- A 7-inch propeller with a pitch of about 3.5 inches, turning anticlockwise seen from above, for a camera drone with rotors above and below its arms.
- Thrust is always upward. The motor may sit under the hub or over it, so either hub face can be the seat.
- Shaft: 5 mm, standing 15.5 mm out of a grooved seat 13 mm across. An M5 nut, 6.4 mm high with an 11 mm flange, clamps the hub at 2 N m.
- Duty: about 19 N of thrust at 0.29 N m and some 22,000 rpm.
- Room: 100 mm radius.
- Dry outdoor use, 0 to 40 °C, with grit and grass at take-off.
- 800 a year of this hand.

Thin, twisted blades at 800 a year point to injection moulding. Glass-filled nylon, PA6-GF30, is stiff and fills a trailing edge of 0.4 mm. I estimate 63 MPa at the blade root at 22,000 rpm, against 100 MPa or more for the material; a spin test must confirm it.

Three blades reach 89 mm radius. Each is an aerofoil, 3.2 mm thick at the hub and 1.1 mm at the tip, so the mass sits near the axis. At mid-span the blade is about 17 mm wide seen from above and rises 5.6 mm, which gives the 3.5-inch pitch. A 0.6 mm fillet eases the step into the hub.

The hub is solid, 14 mm across and 6.5 mm high, with a flat on both faces, so it seats either way up. With the nut on, 2.6 mm of shaft still shows. The mould is gated on the axis, which fills the blades alike. Reaming the bore to 5.1 mm then removes the gate and centres the hub on the shaft.

The model, in CadQuery:

```python
"""Propeller CCW."""

import math
import cadquery as cq

PROP_R, HUB_D, HUB_H, HUB_BORE, HUB_PARTING, BLADES = 89, 14, 6.5, 5.1, 0.3, 3  # the hub is solid, and reamed for a standard M5 propeller shaft
HUB_DRAFT, HUB_ROUND, ROOT_FILLET = 0.1, 0.5, 0.6
BLADE = [  # radius, trailing edge y and z, leading edge y and z, thickness, camber, thickness of the trailing edge
    (4, -3.8, 1.9, 3.8, 3.9, 3.4, 0.0, 1.5), (8, -4.5, 1.7, 4.7, 4.3, 3.2, 0.1, 1.1), (15, -4.9, 0.3, 7.2, 5.7, 2.8, 0.3, 0.6),
    (22, -5.5, -0.6, 9.6, 6.0, 2.4, 0.5, 0.4), (30, -5.8, -1.0, 11.5, 6.0, 2.1, 0.7, 0.4), (43, -5.1, 0.0, 12.2, 5.6, 1.8, 0.7, 0.4),
    (55, -4.0, 0.9, 11.8, 5.0, 1.6, 0.6, 0.4), (67, -2.7, 1.5, 10.9, 4.5, 1.4, 0.5, 0.4), (79, -1.2, 1.9, 9.6, 4.0, 1.2, 0.3, 0.4),
    (90, 0.1, 2.1, 7.9, 3.5, 1.1, 0.2, 0.4)]
NACA = ((0.5, 0.2969), (1, -0.126), (2, -0.3516), (3, 0.2843), (4, -0.1036))  # the four-digit aerofoil's thickness: power, factor
TIP_ROUND = 7


def blade_row(radius):
    """The blade's sizes at any radius, on a smooth curve through the listed ones."""
    k = min(max(i for i, row in enumerate(BLADE) if row[0] <= max(radius, BLADE[0][0])), len(BLADE) - 2)
    a, b, c, d = (BLADE[min(max(i, 0), len(BLADE) - 1)] for i in range(k - 1, k + 3))
    h = c[0] - b[0]
    t = (radius - b[0]) / h
    return [(1 + 2 * t) * (1 - t) ** 2 * q + t * (1 - t) ** 2 * h * (r - p) / (c[0] - a[0]) + t * t * (3 - 2 * t) * r
            + t * t * (t - 1) * h * (s - q) / (d[0] - b[0]) for p, q, r, s in zip(a[1:], b[1:], c[1:], d[1:])]


def blade_radii(steps=17):
    return [BLADE[0][0] + (BLADE[-1][0] - BLADE[0][0]) * k / steps for k in range(steps + 1)]


def camber_point(radius, t, side=0):
    """From the trailing edge (t = 0) to the leading edge (1): on the camber line, or on the upper (1) or lower (-1) face."""
    y0, z0, y1, z1, thick, camber, edge = blade_row(radius)
    half = 5 * (thick - 0.3 * edge) * sum(factor * (1 - t) ** power for power, factor in NACA) + (1 - t) * edge / 2
    return cq.Vector(radius, y0 + (y1 - y0) * t, z0 + (z1 - z0) * t + 4 * camber * t * (1 - t) + side * half)


def aerofoil(radius, steps=7):
    """One curve from the trailing edge round the nose and back."""
    along = [k / steps for k in range(-steps, steps + 1)]
    points = [camber_point(radius, 1 - u * u, math.copysign(1, u)) for u in along]
    return cq.Wire.assembleEdges([cq.Edge.makeSpline(points, parameters=along), cq.Edge.makeLine(points[-1], points[0])])


def anticlockwise_propeller():
    tip = (
        cq.Workplane("XY", origin=(0, 0, -HUB_H))
        .polyline([(PROP_R, -5), (PROP_R + 5, -5), (PROP_R + 5, 16), (PROP_R - 19, 16), (PROP_R, 6)])
        .close()
        .extrude(3 * HUB_H)
        .edges(cq.selectors.NearestToPointSelector((PROP_R, 6, HUB_H / 2)))
        .fillet(TIP_ROUND)
    )
    blade = cq.Workplane(obj=cq.Solid.makeLoft([aerofoil(radius) for radius in blade_radii()])).cut(tip)

    r, bore = HUB_D / 2, HUB_BORE / 2
    propeller = (
        cq.Workplane("XZ")
        .polyline([(bore, 0), (r - HUB_DRAFT, 0), (r, HUB_PARTING), (r - HUB_DRAFT, HUB_H), (bore, HUB_H)])
        .close()
        .revolve(360, (0, 0), (0, 1))
        .faces(">Z")
        .edges(cq.selectors.RadiusNthSelector(-1))
        .fillet(HUB_ROUND)
        .rotate((0, 0, 0), (0, 0, 1), 180 / BLADES)
    )
    for k in range(BLADES):
        propeller = propeller.union(blade.rotate((0, 0, 0), (0, 0, 1), 360 * k / BLADES))

    def on_hub(edge):
        points = [edge.positionAt(t) for t in (0, 0.5, 1)]
        return all(math.hypot(p.x, p.y) < r + HUB_DRAFT for p in points)

    return propeller.edges().filter(lambda e: e.geomType() == "BSPLINE" and on_hub(e)).fillet(ROOT_FILLET)


result = anticlockwise_propeller()
```
